- Job: the lower swivel of a mower's height screw. It holds the turning screw endways and lets it tilt by 4° either way.
- It sits in two lugs, each 6.35 mm thick and 30 mm apart, with 25.3 mm holes in line. It must not work out sideways.
- The screw crosses midway between the lugs, at right angles to the holes. Its plain journal is 11.94 mm in diameter.
- Above, the screw's collar presses on a 24 mm washer whose underside is 10 mm from the swivel's axis. Below, a 20 mm washer faces it 10.3 mm from the axis.
- Load: 2.3 kN down the screw, with jolts in travel.
- Dust and wet; greased at assembly.
- 300 a year.

A plain barrel does both jobs: it swivels in the lugs and carries the screw through a cross hole. I turn it from C45 at 25 mm diameter, which leaves 0.3 mm of play in the lugs.

A 31 mm head stops it on one side and a groove for a standard 25 mm retaining ring on the other. There are 43.1 mm between them for 42.7 mm of lugs, so it turns freely.

Washers need flat seats, so two flats are milled 20 mm apart over the middle 26 mm. That puts each flat 10 mm from the axis and leaves the screw 0.3 mm of end play. The cross hole is reamed to 12 mm.

The weakest section is at the cross hole. With 1.15 kN at each lug, 18 mm from the middle, it sees 21 N m and about 42 MPa, so a jolt of twice the load is still harmless. Pressure on the lugs is under 8 MPa.

The part in build123d (millimetres):

```python
"""Jack foot. The swivel's axis is z and the screw runs up along y; they cross at the origin."""

from build123d import *

SIDES = (-1, 1)  # lower flat, upper flat
T6 = 6.35
JACK_GAP = 30
TRUNNION_D = 25
TRUNNION_FLAT = 10


def outline(points, plane=Plane.XY):
    """A closed outline through (u, v) or (u, v, corner radius)."""
    with BuildSketch(plane) as sketch:
        Polygon(*[p[:2] for p in points], align=None)
        for u, v, radius in (p for p in points if len(p) > 2 and p[2]):
            fillet(sketch.vertices().sort_by_distance((u, v, 0))[0], radius)
    return sketch.sketch


def rod(d, a, b, mode=Mode.ADD):
    way = Vector(b) - Vector(a)
    with Locations(Plane(a, z_dir=way)):
        Cylinder(d / 2, way.length, align=(Align.CENTER, Align.CENTER, Align.MIN), mode=mode)


def bore(d, a, b):
    rod(d, a, b, Mode.SUBTRACT)


def block(x, y, z, radius=0, about=None, mode=Mode.ADD):
    """A box between the pairs x, y and z, with all its edges rounded, or those along one axis."""
    with BuildPart() as box:
        with Locations((sum(x) / 2, sum(y) / 2, sum(z) / 2)):
            Box(abs(x[1] - x[0]), abs(y[1] - y[0]), abs(z[1] - z[0]))
        if radius:
            fillet(box.edges().filter_by(about) if about else box.edges(), radius)
    add(box.part, mode=mode)


def turned(profile, mode=Mode.ADD):
    """Revolves (radius, z) corners about z."""
    revolve(outline(profile, Plane.XZ), Axis.Z, mode=mode)


TRUNNION_HALF = JACK_GAP / 2 + T6 + 0.2


def trunnion():
    r, h = TRUNNION_D / 2, TRUNNION_HALF
    turned([(0, -h - 4), (15.5, -h - 4), (15.5, -h), (r, -h), (r, h), (11.95, h), (11.95, h + 1.3), (r, h + 1.3), (r, h + 3.2), (r - 0.8, h + 4), (0, h + 4)])  # groove for DIN 471 25


with BuildPart() as barrel:
    trunnion()
    for s in SIDES:
        block((-TRUNNION_D, TRUNNION_D), (s * TRUNNION_FLAT, s * TRUNNION_D), (-13, 13), mode=Mode.SUBTRACT)
    bore(12, (0, -TRUNNION_D, 0), (0, TRUNNION_D, 0))

result = barrel.part
```
